This part is the moving half of the end stop at a robot arm's shoulder. It rides on the reducer's flange, which turns with the arm, and strikes a padded block at each end of travel.

Datum: the reducer's axis and the front face of its flange. The flange is 138 mm across, and the nose in front of it 113 mm. M6 flange screws sit on a 125 mm circle, 15° either side of the dog's middle, and may be used. The flange can take a 6 mm dowel between them on the same circle.

The block and its pads fill the space from 15 to 36 mm in front of the flange, where a wall begins. Everything except the striking lug must pass over the block. The recess is 140 mm across. The pads expect radial faces 9° either side of the middle. Each blow is up to 7.3 kN, at 63 mm radius. We build 3,000 a year.

The load enters low down on the pads, while the fixing has to stay above the block. That gives an arc-shaped foot with a lug hanging from its middle.

The foot is 8 mm thick. With 6 mm screw heads it ends 14 mm from the flange, 1 mm clear of the block. The lug reaches 35 mm, 1 mm short of the wall. Both span radii from 57.5 to 69 mm, between nose and recess.

The pads push about 17 mm below the foot. The lug is 11.5 mm deep and 19.8 mm wide, so it bends at 7,300 × 17 / 751 = 165 MPa, which suits 42CrMo4. A 6 mm dowel takes the shear, and the two M6 screws hold the foot down.

Investment casting gives the arc and the lug in one piece. Only the seat is faced, then drilled and reamed. Zinc plating finishes it.

The model, in OpenSCAD:

```openscad
// Shoulder dog.

$fn = 96;
eps = 0.01;

CLEARANCE = 6.6;  // for M6

// Strain wave unit with crossed roller bearing
nose = 113;  // diameter
flange = [138, 38];  // diameter, z from
bolts = [125, 12];  // circle, count

GUIDE_PIN = [6, 16];
DOG_FOOT = 8;  // thickness under its screws
DOG_LUG = 9;  // half the lug's arc
DOG_MARGIN = 7;  // the arc beyond a screw
WEB_STEP = 2;  // depth of the pilot that centres a link on its reducer's output

// Half the arc of the dog that lies under the reducer's first and last screw.
dog_angle = 180 / bolts[1] + DOG_MARGIN;
stop_radii = [nose / 2 + 1, flange[0] / 2];

function polar(radius, degrees) = radius * [cos(degrees), sin(degrees)];

function drill_point(diameter) = diameter / 2 / tan(59);

module drill(d, depth) {
    rotate_extrude()
        polygon([[0, eps], [d / 2, eps], [d / 2, -depth], [0, -depth - drill_point(d)]]);
}

module ream(d, depth) {
    core = d - 0.2;
    deep = depth + 1;
    rotate_extrude()
        polygon([
            [0, eps], [d / 2, eps], [d / 2, -depth], [core / 2, -depth],
            [core / 2, -deep], [0, -deep - drill_point(core)]
        ]);
}

// A piece of a ring round a reducer's nose, about the x axis.
module sector(half, z0, z1) {
    inner = stop_radii[0];
    outer = stop_radii[1];
    translate([0, 0, z0])
        linear_extrude(z1 - z0)
            intersection() {
                difference() {
                    circle(outer, $fn = 360);
                    circle(inner, $fn = 360);
                }
                polygon([[0, 0], polar(2 * outer, -half), [2 * outer, 0], polar(2 * outer, half)]);
            }
}

// Its seat on the flange is z = 0, and what lies in front of the flange is at -Z.
// The foot and its screws pass over the block; the lug ends 1 mm short of the wall.
module dog_blank() {
    sector(dog_angle, -DOG_FOOT, 0);
    sector(DOG_LUG, WEB_STEP + 1 - flange[1], 0);
}

difference() {
    dog_blank();

    // dowel holes
    translate([bolts[0] / 2, 0, 0])
        ream(GUIDE_PIN[0], GUIDE_PIN[1] / 2 + 0.5);

    // clearance
    for (side = [-1, 1])
        translate(polar(bolts[0] / 2, side * 180 / bolts[1]))
            drill(CLEARANCE, DOG_FOOT + 1);
}
```
